Needed: the upright web of the girder inside the left wall of an unmanned aircraft's fuselage, 40 a year. Coordinates are x forward and z up from the belly datum, in mm.

The wall is flat from z 48 to 193. Bulkhead and firewall faces are at x -566 and 462. Wing frames support the girder at x -290 and 144. An aluminium angle is bonded along its foot, up to z 70.

Screws and fittings:
- pallet, M5: x -539 and 430, z 54
- electronics box, M4: x 238 and 332, z 136
- firewall post inside, M3 with heads flush outside: x 447, z 85, 115, 145, 175
- fuel fillers, M14, clamped through the web: x -482, z 150 and 176
- switch at (-420, 136) and stop button at (-365, 140), whose bodies and nuts, up to 22 mm across, must pass

At 3.8 g the engine puts 225 N and 43 N m on the front end; each pallet screw adds 200 N.

The worst bending is at the front wing frame: 225 N x 0.318 m + 200 N x 0.286 m + 43 N m = 172 N m. A web 2 mm thick and 143 mm high takes that alone at 172,000 / 6,820 = 25 MPa. Phenolic laminate sheet does this at low weight, and a flat outline with many holes suits laser cutting.

The web fills the wall's flat from z 49 to 192 and the length between bulkhead and firewall. Four 84 mm holes at 105 mm pitch save about 60 g. They lie between the wing frames; at the foremost, 157,000 / 4,140 = 38 MPa is the highest stress. One rounded window, 95 x 44 mm, clears switch and stop button together.

The post's four holes are countersunk to 6.75 mm from outside in a jig, so the web can lie flat on the shell. The filler holes are 14.5 mm.

CAD program (CadQuery, mm):

```python
"""Left side web."""

import cadquery as cq

COWL_X = 470
EAR_X = (-539, 430)
EAR_Z = 54
SIDE_UNIT, SIDE_PITCH = (285, 136), 94  # the two screws in the side wall
FILLER_X = -482
FILLER_Z = (176, 150)
FILLER_D = 14  # its M14 x 1 nut clamps shell and side web
PANEL = 4
FIREWALL = 8
BULKHEAD_X = -570
SIDE_WEB, SIDE_WEB_Z, SIDE_HOLES, SIDE_WINDOW = 2, (49, 192), (-225, 105, 4, 130, 84), (-440, -345, 116, 160)  # holes: first x, pitch, count, z, diameter; the window clears switch and stop button
POST_Z, POST_SCREW_X, POST_SCREW_Z = 130, 15, (-45, -15, 15, 45)

CLEAR, M3_SINK = {3: 3.4, 4: 4.5, 5: 5.5}, 6.75

GIRDER_X = (BULKHEAD_X + PANEL + 0.1, COWL_X - FIREWALL - 0.1)
POST_SCREWS = [(COWL_X - FIREWALL - POST_SCREW_X, POST_Z + z) for z in POST_SCREW_Z]


def block(x0, x1, y0, y1, z0, z1):
    """A box between these limits."""
    return cq.Workplane("XY", origin=(x0, y0, z0)).box(x1 - x0, y1 - y0, z1 - z0, centered=False)


def make_side_web():
    """x forward, y up; z = 0 is the face that lies to the left."""
    first, pitch, count, z, d = SIDE_HOLES
    unit_x, unit_z = SIDE_UNIT
    window = block(*SIDE_WINDOW, 0, SIDE_WEB).edges("|Z").fillet(14)
    return (
        block(*GIRDER_X, *SIDE_WEB_Z, 0, SIDE_WEB)
        .cut(window)
        .faces(">Z")
        .workplane(origin=(0, 0, 0))
        .pushPoints([(first + k * pitch, z) for k in range(count)])
        .hole(d)
        .pushPoints([(x, EAR_Z) for x in EAR_X])
        .hole(CLEAR[5])
        .pushPoints([(unit_x + side * SIDE_PITCH / 2, unit_z) for side in (-1, 1)])
        .hole(CLEAR[4])
        .pushPoints([(FILLER_X, z) for z in FILLER_Z])
        .hole(FILLER_D + 0.5)
        # the post's countersunk screws lie in the web's outer face, z = 0
        .copyWorkplane(cq.Workplane("YX"))
        .pushPoints([(z, x) for x, z in POST_SCREWS])
        .cskHole(CLEAR[3], M3_SINK, 90)
    )


result = make_side_web()
```
